In a drone's folding leg, the knee joint is held from both sides. This crank supports the side away from the servo and also ends the leg's travel. It turns on a fixed steel journal, 4.96 mm in diameter and 4 mm long. The knee lies 29.3 mm from that axis. Its 7 mm steel pin needs 8 mm of seat, and the 6 mm link on it begins 14 mm from the crank's outer face. An M4 bolt with a 9 mm washer enters from that outer face and draws the crank onto the pin. Two fixed posts, also 4.96 mm, meet the crank's flanks 13 mm from the axis, one at each end of a 73° swing, with their centres 7.48 mm off its centre line. The stalled servo pushes the knee with 205 N against either post. Outdoor use, 300 a year.

The posts ask for straight flanks 5 mm off the centre line, so the crank is a plain bar 10 mm wide with round ends. It is milled from 6061-T6, tumbled and anodised.

It is 4 mm thick, the length of the journal. When a post stops it, the knee's 205 N acts 16.3 mm beyond the contact. That is 3.3 N m on a section modulus of 67 mm³, or 50 MPa in bending. The push comes through the pin from the servo's side and twists the bar too, so a stall is to be tested. The pivot is a 5 mm hole that runs directly on the steel journal.

At the knee a 10 mm boss brings the height to 13.9 mm, which leaves 0.1 mm beside the link. Its 7.03 mm seat is 8 mm deep and takes the pin. The 4.2 mm hole behind it lets the bolt pass freely, so tightening pulls the crank home.

CAD program (CadQuery, mm):

```python
"""Idler crank."""

import math
import cadquery as cq

CRANK = (143, 337)
KNEE = (131, 310.3)
CRANK_Y = 13
CRANK_T = 4
LINK_T = 6
LEVER_R = 5
PIN_D = 5
KNEE_HOLE = 4.2
KNEE_D = 7
KNEE_SEAT = 8
CRANK_L = math.dist(CRANK, KNEE)
KNEE_BOSS, KNEE_BORE = CRANK_Y - LINK_T / 2 - 0.1, KNEE_D + 0.03

crank = (
    cq.Workplane("XY")
    .moveTo(CRANK_L / 2, 0)
    .slot2D(CRANK_L + 2 * LEVER_R, 2 * LEVER_R)
    .moveTo(0, 0)
    .circle(PIN_D / 2)
    .extrude(CRANK_T)
    .moveTo(CRANK_L, 0)
    .circle(LEVER_R)
    .extrude(CRANK_T + KNEE_BOSS)
    .faces(">Z")
    .workplane(origin=(CRANK_L, 0, 0))
    .cboreHole(KNEE_HOLE, KNEE_BORE, KNEE_SEAT)
)

result = crank
```
